Background: a heater of up to 140 kg rolls on two wheels, which turn freely on a fixed axle. Something has to keep each wheel from sliding off, and has to come off again when a tyre is changed.

Requirements, measured outwards from the hub's outer end:
- The axle is plain bright bar, 15.875 mm, and ends at 19 mm with a 1 mm chamfer. It has no groove, thread or cross hole.
- The hub's end face is 40 mm across, with a 16 mm bore, and rubs on this part.
- The wheel needs a few tenths of a millimetre of end play.
- Side thrust up to 600 N, when the tipped machine slides sideways with about 980 N on each wheel.
- Removable with a hand tool; nothing may stick out to catch clothing.
- Mud and rain. 3,000 a year.

The axle is plain, so the part has to grip by friction, at any position, to set the end play. I make it a ring with one radial M6 set screw. At 5 N·m the screw presses with about 5 / (0.2 × 0.006) = 4,200 N. Friction of 0.15 at its tip and at the opposite wall then holds 1,250 N, twice the thrust.

The ring is 30 mm across and 11 long: it fits on the 19 mm of bare axle, and it bears on the hub's face. The 16 mm bore slides over the bar with 0.125 mm of play. That leaves a 7 mm wall, enough to hide a 6 mm long screw. Its outer edges are chamfered 0.5 mm.

It is turned from free-cutting steel bar, drilled and tapped in one wall, tumbled and zinc plated.

The part in FreeCAD (millimetres):

```python
"""Collar."""

import FreeCAD as App
import Part
from FreeCAD import Vector

COLLAR_D = 30
COLLAR_L = 11
COLLAR_BORE = 16
EDGE = 0.5

collar = Part.makeCylinder(COLLAR_D / 2, COLLAR_L)
rims = [e for e in collar.Edges if isinstance(e.Curve, Part.Circle)]
collar = collar.makeChamfer(EDGE, rims)
collar = collar.cut(Part.makeCylinder(COLLAR_BORE / 2, COLLAR_L))

screw_hole = Part.makeCylinder(
    6 / 2, COLLAR_D, Vector(0, 0, COLLAR_L / 2), Vector(1, 0, 0)
)  # M6

result = collar.cut(screw_hole)
Part.show(result)
```
